Fifty times a year we need a housing that carries six crimp pins, 2 x 3 at 5.08 mm, into a receptacle in a dry control cabinet. With the receptacle's floor as datum, where the housing's front stops, the pins reach 7.5 mm ahead; behind it, each pin has a 3.2 mm collar from 10.5 mm back, a 2.5 mm shank between 10.5 and 6.5 mm, and then a spring flaring to 3.2 mm, which a 3.2 mm tube releases from the front. The receptacle's opening is 15.8 x 10.8 mm and 12 mm deep, with 1.4 mm keyways 14.4 mm apart in one long side; the middle 12 mm of both long sides is open, from 2 mm ahead of the floor, out to catch edges 17.3 mm apart and 3.4 mm behind the floor, each split by a 5 mm finger slot, which must hold a 25 N tug and let go at a pinch.

Two latches and six stepped bores in one piece would need a costly mould, so at 50 a year I sinter the housing in PA12. It is built on its side, so the latches bend along the layers.

The body is 15.4 x 10.5 mm, with two 1 mm keys on one face. From the rear, each cavity is 3.3 mm wide for 14 mm, then a 2.6 mm land, 4 mm long, sits between collar and spring. A 3.6 mm relief in front admits the tube and leaves 0.8 mm of outer wall. Cavity and land are printed 0.05 mm under size and drilled.

Each latch is 10 mm wide and 1.5 mm thick. Its 0.8 mm hooks overlap the catch edge by 0.7 mm and are raked, so a pull seats them. Half the tug puts 12.5 x 2.5 / 3.4 + 1 = 10 MPa on the root, against 48 MPa. A ribbed pad between the hooks takes the finger, and the body stops the pinch after 1.8 mm.

The part in FreeCAD (millimetres):

```python
"""Plug. Built from the hood's rear face toward -x; the lower half mirrors the upper, but for the keys."""

import math

import FreeCAD as App
import Part
from FreeCAD import Vector

PLUG_L, PLUG_W, PLUG_H, HOOD_L, HOOD_W, HOOD_H, HOOD_BEVEL = 24.5, 15.4, 10.5, 10.5, 16.4, 14.5, 1.5
PLUG_PITCH = 5.08
PIN_OUT = 7.5
BUCKET_L = 2
CRIMP_L = 5
COLLAR_L = 1.5
LAND_L = 4
SPRING_L = 5
NOSE_L = 9
COLLAR_D = 3.2
SHANK_D = 2.5
PIN_PLAY = 0.1
PIN_SHOULDER = BUCKET_L + CRIMP_L + COLLAR_L
PIN_L = PIN_SHOULDER + LAND_L + SPRING_L + NOSE_L
PIN_SUNK = PLUG_L + PIN_OUT - PIN_L
CAVITY_D, CAVITY_L, LAND_D = COLLAR_D + PIN_PLAY, PIN_SUNK + PIN_SHOULDER, SHANK_D + PIN_PLAY
RELIEF_D, DRILL_STOCK = 3.6, 0.05  # cavity and land are drawn as sintered, so much under their drills
LATCH_W, LATCH_L, LATCH_T, LATCH_RAMP, LATCH_GAP, LATCH_WINDOW = 10, 15, 1.5, 4, 1.8, 3.8
PAD_L, PAD_H, HOOK_H, HOOK_RAKE, SLIT_L, SLIT_W = 4, 1, 0.8, 0.2, 2, 0.5
LUG_L, LUG_OUT = 3.5, 2
CAVITIES = [(column * PLUG_PITCH, row * PLUG_PITCH / 2) for row in (-1, 1) for column in (1, 0, -1)]

knee, tip = -HOOD_L - LATCH_RAMP, -HOOD_L - LATCH_L
hook, deck, roof = tip + PAD_L, PLUG_H / 2, HOOD_H / 2
under, top = deck + LATCH_GAP, deck + LATCH_GAP + LATCH_T


def block(length, width, height, x=0, y=0, z=0):
    """A box that runs from x toward -x, centred on y and standing on z."""
    return Part.makeBox(length, width, height, Vector(x - length, y - width / 2, z))


def prism(points, direction):
    """The polygon through the points, extruded."""
    return Part.Face(Part.makePolygon(points + points[:1])).extrude(direction)


def profile(points, width):
    """A side view of (x, z) points, extruded to a width centred on y."""
    return prism([Vector(x, -width / 2, z) for x, z in points], Vector(0, width, 0))


side, shoulder = HOOD_W / 2, roof - HOOD_BEVEL
hood = prism([Vector(0, y, z) for y, z in (
    (-side, 0), (side, 0), (side, shoulder), (side - HOOD_BEVEL, roof),
    (HOOD_BEVEL - side, roof), (-side, shoulder))], Vector(-HOOD_L, 0, 0))
body = block(PLUG_L, PLUG_W, deck)

# latch: its raked hooks face outward, so a pull seats them, a pinch frees them, and the body stops it
latch = profile([(-HOOD_L, roof), (knee, top), (hook, top), (hook + HOOK_RAKE, top + HOOK_H),
                 (hook - HOOK_RAKE, top + HOOK_H), (tip, top - 0.4), (tip, under), (knee, under),
                 (-HOOD_L, roof - LATCH_T)], LATCH_W)

# finger pad between the hooks
pad = profile([(tip + x, under + z) for x, z in (
    (0, 0), (PAD_L + 1, 0), (PAD_L + 1, LATCH_T), (PAD_L, LATCH_T + PAD_H), (0, LATCH_T + PAD_H))], LATCH_WINDOW)

# grip
grip = [block(0.5, LATCH_WINDOW, 0.5, tip + PAD_L / 2 + i * PAD_L / 4 + 0.25, 0, top + PAD_H - 0.25)
        for i in (-1, 0, 1)]

# window
window = block(LATCH_WINDOW, LATCH_WINDOW, LATCH_T, knee - 1, 0, under)

# a ramped lug at each side
lug = prism([Vector(-HOOD_L - 1 + x, HOOD_W / 2 + y, 0) for x, y in (
    (0, -LUG_OUT), (LUG_L, -LUG_OUT), (LUG_L, 0.5), (0, LUG_OUT))], Vector(0, 0, roof))
lugs = [lug, lug.mirror(Vector(0, 0, 0), Vector(0, 1, 0))]

# a slit each side of the latch's root
slits = [block(SLIT_L, SLIT_W, roof, SLIT_L - HOOD_L, s * (LATCH_W + SLIT_W) / 2, deck) for s in (-1, 1)]

half = hood.multiFuse([body, latch, pad] + lugs).cut(grip + [window] + slits).removeSplitter()
plug = half.fuse(half.mirror(Vector(0, 0, 0), Vector(0, 0, 1))).removeSplitter()

# keys on one face, so that it mates one way up
keys = [block(PLUG_L - HOOD_L, 1, 0.7, -HOOD_L, s * (PLUG_W - 1) / 2, deck) for s in (-1, 1)]
plug = plug.multiFuse(keys).removeSplitter()

forward = Vector(-1, 0, 0)
bore, mouth = (CAVITY_D - DRILL_STOCK) / 2, CAVITY_D / 2 + 0.4
lead_in = (mouth - bore) / math.tan(math.radians(82 / 2))
for y, z in CAVITIES:
    # each pin has a cavity of its own, with a lead-in and a land
    rear = Vector(0, y, z)
    plug = plug.cut(Part.makeCone(mouth, bore, lead_in, rear, forward))
    plug = plug.cut(Part.makeCylinder(bore, CAVITY_L, rear, forward))
    plug = plug.cut(Part.makeCylinder((LAND_D - DRILL_STOCK) / 2, PLUG_L, rear, forward))
    # room for its spring and the extraction tube
    plug = plug.cut(Part.makeCylinder(RELIEF_D / 2, PLUG_L - CAVITY_L - LAND_L, Vector(-PLUG_L, y, z), Vector(1, 0, 0)))

result = plug.removeSplitter()
Part.show(result)
```
